- Carries an emergency stop button on top of an upright post of an X-ray scanner.
- Datum: centre of the post's end, which is 90 x 90 mm.
- The post has M8 threads at (-22.5, -22.5) and (22.5, 22.5) mm. Its middle is hollow and takes the button's body.
- The button has a 22 mm threaded neck, a 30 mm collar and a 40 mm head. Its nut tightens from below.
- Load: a fist on the button, 500 N downward.
- Indoors, dry. It must be seen at a glance as part of an emergency stop.
- 10 a year.

The button needs a flat seat over a hollow post, so a plain plate is enough. I make it 90 x 90 mm, flush with the post, with 2 mm corners. It is laser-cut from 3 mm 5052 sheet, tumbled, and painted yellow.

The weakest section runs through the button's hole: 90 - 22.4 = 67.6 mm wide, with a modulus of 67.6 x 3²/6 = 101 mm³. If the 500 N is carried at the two screw lines, 45 mm apart, the moment is 5.6 N m and the stress 55 MPa. That is well below the sheet's yield of about 190 MPa.

The middle hole is 22.4 mm for the 22 mm neck. Two 9 mm holes take M8 screws. They lie 31.8 mm from the centre, so a 13 mm screw head stays about 5 mm clear of the button's head.

CAD program (CadQuery, mm):

```python
"""Stop plate."""

import cadquery as cq

G = 45
WIDE = 90
HALF = G / 2
CORNER_R = 2
CLEAR = {3: 3.4, 4: 4.5, 5: 5.5, 6: 6.6, 8: 9}  # ISO 273
STOP_HOLE = 22
SHELF_T = 3

STOP_SCREWS = [(-HALF, -HALF), (HALF, HALF)]

result = (
    cq.Workplane("XY")
    .rect(WIDE, WIDE)
    .extrude(SHELF_T)
    .edges("|Z")
    .fillet(CORNER_R)
    .faces(">Z")
    .workplane(origin=(0, 0, SHELF_T))
    .hole(STOP_HOLE + 0.4)
    .faces(">Z")
    .workplane(origin=(0, 0, SHELF_T))
    .pushPoints(STOP_SCREWS)
    .hole(CLEAR[8])
)
```
